- Pivot for the foil blade of a pocket corkscrew. It also ties the tail of the handle together.
- All heights are from the handle's middle plane, the same on both sides.
- Blade: 2.64 mm thick, 3 mm hole, in a slot from −1.35 to 1.35. It must turn freely with little shake.
- Liner, 1.35 to 2.56, and stainless 304 bolster above it: 3 mm hole in line.
- Seat in the bolster: a 90° cone from 3 mm at height 6.36 to 4.2 mm at 6.96.
- The bolster's surface is a dome with its crest at 7.06. The pin must not show in it or catch the hand.
- A spring presses the blade against the pin with up to 200 N.
- Wine and washing; it is never taken out.
- Quantity: 3,000 a year.

The pin must vanish in a stainless 304 surface and never come out. A rivet of the same steel does both: soft 2.9 mm wire, cut to length and peened at assembly, then polished with the dome. Screws would leave slots to see and could work loose.

Peening swells the wire until it fills the 3 mm holes and both cones. The blade must not be gripped in the same way, so over the 2.7 mm slot the pin keeps a running diameter of 2.96 mm, which leaves 0.04 mm of play. A shim beside the tang during peening keeps the slot from closing.

The heads are up to 4.2 mm across and follow the domed surface. Shear is no worry: 200 N over two sections of 6.9 mm² is 15 MPa.

The part in FreeCAD (millimetres):

```python
"""Blade pin."""

import math
import FreeCAD as App
import Part
from FreeCAD import Vector

SLOT = 2.7  # the spring, ground
LINER = 1.21  # stock sheet
SIDE = SLOT / 2 + LINER  # middle plane to the flat of bolsters and scales
CROWN, CROWN_FALL, DOME = 4.5, 1, 7  # height of the grip, its fall toward the head, length of the tail's dome
BLADE_AT = (8.7, 20.4)
PIVOT = (2.9, 3, 4.2, 90)
RUN_PLAY = 0.04  # that a pivot keeps, as peened, in what turns on it
TAIL_SEAT = 4.4
TAIL_TIP, TAIL_SLOPE, HEAD_SLOPE = (0.4, 16.9), 21, 7
BACK = [TAIL_TIP, (1.6, 21.3), (9.6, 26.1), (21.5, 29.3), (33.5, 29.5), (47.8, 26.9), (63.6, 22.7), (76, 20.4), (90, 19.6), (108, 20.9)]
BELLY = [TAIL_TIP, (5, 14.1), (13.9, 16.3), (26.3, 18.5), (40.6, 17.6), (57.4, 14.6), (68.3, 11.3), (80, 9.2), (95, 9.4), (108, 11)]


def heading(angle):
    return Vector(math.cos(math.radians(angle)), math.sin(math.radians(angle)), 0)


def fair(points, start, end):
    """A smooth line through the points, with its slopes at both ends."""
    points = [Vector(*p, 0) for p in points]
    spans = [(b - a).Length for a, b in zip(points, points[1:])]
    inner = len(points) - 2

    # unit tangents at the ends, continuous curvature at the points between
    tangents = [heading(start)] + [Vector() for _ in range(inner)] + [heading(end)]
    for _ in range(40):
        for i in range(1, inner + 1):
            before, after = spans[i - 1], spans[i]
            chords = (points[i] - points[i - 1]) * (3 * after / before) + (points[i + 1] - points[i]) * (3 * before / after)
            tangents[i] = (chords - tangents[i - 1] * after - tangents[i + 1] * before) * (0.5 / (before + after))

    poles, knots = [points[0]], [0.0]
    for i, span in enumerate(spans):
        poles += [points[i] + tangents[i] * (span / 3), points[i + 1] - tangents[i + 1] * (span / 3)]
        knots.append(knots[-1] + span)
    poles.append(points[-1])
    curve = Part.BSplineCurve()
    curve.buildFromPolesMultsKnots(poles, [4] + [2] * inner + [4], knots, False, 3)
    return curve


def grip_lines():
    """Belly and back, each from the tip of the tail to the head."""
    return fair(BELLY, TAIL_SLOPE - 90, HEAD_SLOPE), fair(BACK, TAIL_SLOPE + 90, HEAD_SLOPE)


def arch(low, high, height):
    """Section of the grip."""
    rise = Vector(0, 0, height * 4 / 3)
    curve = Part.BezierCurve()
    curve.setPoles([low, low + rise, high + rise, high])
    return Part.Wire([curve.toShape(), Part.makeLine(high, low)])


def crown(sections=48):
    """The one contour that bolsters and scale share."""
    belly, back = grip_lines()
    belly_length, back_length = belly.length(), back.length()
    arches = []
    for k in range(sections):
        share = (k + 0.25) / (sections - 0.75)
        low = belly.value(belly.parameterAtDistance(share * belly_length))
        high = back.value(back.parameterAtDistance(share * back_length))
        centre = (high + low) * 0.5
        dome = min((centre - Vector(*TAIL_TIP, 0)).Length / DOME, 1)
        height = (CROWN - CROWN_FALL * max(2 * share - 1, 0) ** 2) * math.sqrt(dome * (2 - dome))
        arches.append(arch(low, high, height))
    return Part.makeLoft(arches, True, False, False, 8)


def countersink(pin, top):
    """A pin's hole, with the cone that its head fills up to the height top."""
    _, hole, head, angle = pin
    depth = (head - hole) / 2 / math.tan(math.radians(angle / 2))
    outline = [(0, 0), (hole / 2, 0), (hole / 2, top - depth), (head / 2, top), (head / 2, top + 2), (0, top + 2), (0, 0)]
    profile = Part.Face(Part.makePolygon([Vector(0, r, z) for r, z in outline]))
    return profile.revolve(Vector(0, 0, 0), Vector(0, 0, 1), 360)


top = SIDE + TAIL_SEAT

_, hole, head, _ = PIVOT
grip = crown().translated(Vector(-BLADE_AT[0], -BLADE_AT[1], SIDE)).fuse(
    Part.makeBox(2 * head, 2 * head, LINER, Vector(-head, -head, SLOT / 2))
)
end = countersink(PIVOT, top).common(grip)
core = Part.makeCylinder((hole - RUN_PLAY) / 2, SLOT, Vector(0, 0, -SLOT / 2))
rivet = core.multiFuse([end, end.mirror(Vector(0, 0, 0), Vector(0, 0, 1))])

result = rivet
Part.show(result)
```
